A small motor, running at 9,000 rpm, drives an acetal wheel of 30 teeth, module 0.5, in a walking robot, and the gear between them must also keep the wheel from driving the motor back when the power is off. Distances count from the motor's front face. The knurled motor shaft is 2 mm thick and ends at 9.5 mm; a nose 6.15 mm across takes up the first 1.6 mm. The wheel's axis crosses at 8.8 mm, 9.83 mm to the side of the motor's, and its pitch radius is 7.55 mm. The wheel pushes along the shaft with up to 6 N. Nothing but the press on the shaft may be needed to hold the piece. There are two motors in each robot and 60 robots a year.

To hold the wheel with the power off, the thread must be flatter than friction allows it to slide. A single start on a 4.5 mm pitch diameter gives a lead angle of 6.4°, against about 7° of friction estimated for greased brass on acetal. The margin is small and has to be tried.

The same diameter leaves a root of 3.25 mm and so 0.65 mm of wall round the bore. At 4 mm pitch diameter the wall would be 0.4 mm, thin for a press fit.

The worm is turned from brass, and bore and thread are made in one chucking so that they run true at 9,000 rpm. The bore is 1.95 mm and blind, 6.2 mm deep. The shaft bottoms in it, which puts the worm at 3.3 to 13.3 mm from the motor, clear of the nose and on both sides of the wheel's axis. Chamfers of 1.1 mm take the thin ends off the thread.

The model, in build123d:

```python
"""Worm. One start, right-handed; pressed on the motor's shaft until this bottoms in the bore.

Origin on the end away from the motor, 13.3 from the motor's front face; Z runs toward the motor, and the bore opens at Z = 10.
"""

import math
from build123d import *

drill_angle = 118
module = 0.5
pressure_angle = 20
worm_pitch_d, worm_len, worm_bore, worm_chamfer = 4.5, 10, 1.95, 1.1
worm_helix = math.degrees(math.asin(module / worm_pitch_d))
wheel_module = module / math.cos(math.radians(worm_helix))  # in the plane of the wheel
worm_lead = math.pi * wheel_module
motor_shaft_len = 9.5
motor_y = 32.8
worm_y = motor_y + 3.3
worm_seat = motor_y + motor_shaft_len - worm_y  # the motor's shaft bottoms in the worm
sleeve_lead = 0.2
UP = (Align.CENTER, Align.CENTER, Align.MIN)
CUT = Mode.SUBTRACT


def rounded(points, radius=0):
    with BuildSketch() as outline:
        with BuildLine():
            Polyline(*points, close=True)
        make_face()
        if radius:
            fillet(outline.vertices(), radius)
    return outline.sketch


def drilled_section(d, depth, mouth=0):
    """Half section of a blind hole that runs up from the origin and ends in the drill's point."""
    r = d / 2
    entry = [(r + mouth, 0), (r, mouth)] if mouth else [(r, 0)]
    return rounded([(0, 0), *entry, (r, depth), (0, depth + r / math.tan(math.radians(drill_angle / 2)))])


worm_d, worm_root_d = worm_pitch_d + 2 * module, worm_pitch_d - 2.5 * module


def worm_gap(diameter):
    return worm_lead / 2 + (diameter - worm_pitch_d) * math.tan(math.radians(pressure_angle))


with BuildPart() as groove:
    with BuildLine() as turn:
        Helix(worm_lead, worm_lead, worm_pitch_d / 2)
    with BuildSketch(Plane.XZ):
        add(rounded([(d / 2, side * worm_gap(d) / 2) for d, side in ((worm_root_d, -1), (worm_d + 0.2, -1), (worm_d + 0.2, 1), (worm_root_d, 1))]))
    sweep(path=turn.line, is_frenet=True)
with BuildPart() as worm:
    Cylinder(worm_d / 2, worm_len, align=UP, rotation=(0, 0, 90))
    chamfer(worm.edges().filter_by(GeomType.CIRCLE), worm_chamfer)
    for k in range(-1, math.ceil(worm_len / worm_lead) + 1):
        with Locations((0, 0, k * worm_lead)):
            add(groove.part, mode=CUT)
    with BuildSketch(Plane.XZ), Locations(Location((0, worm_len), 180)):
        add(drilled_section(worm_bore, worm_seat, sleeve_lead))
    revolve(mode=CUT)

result = worm.part
```
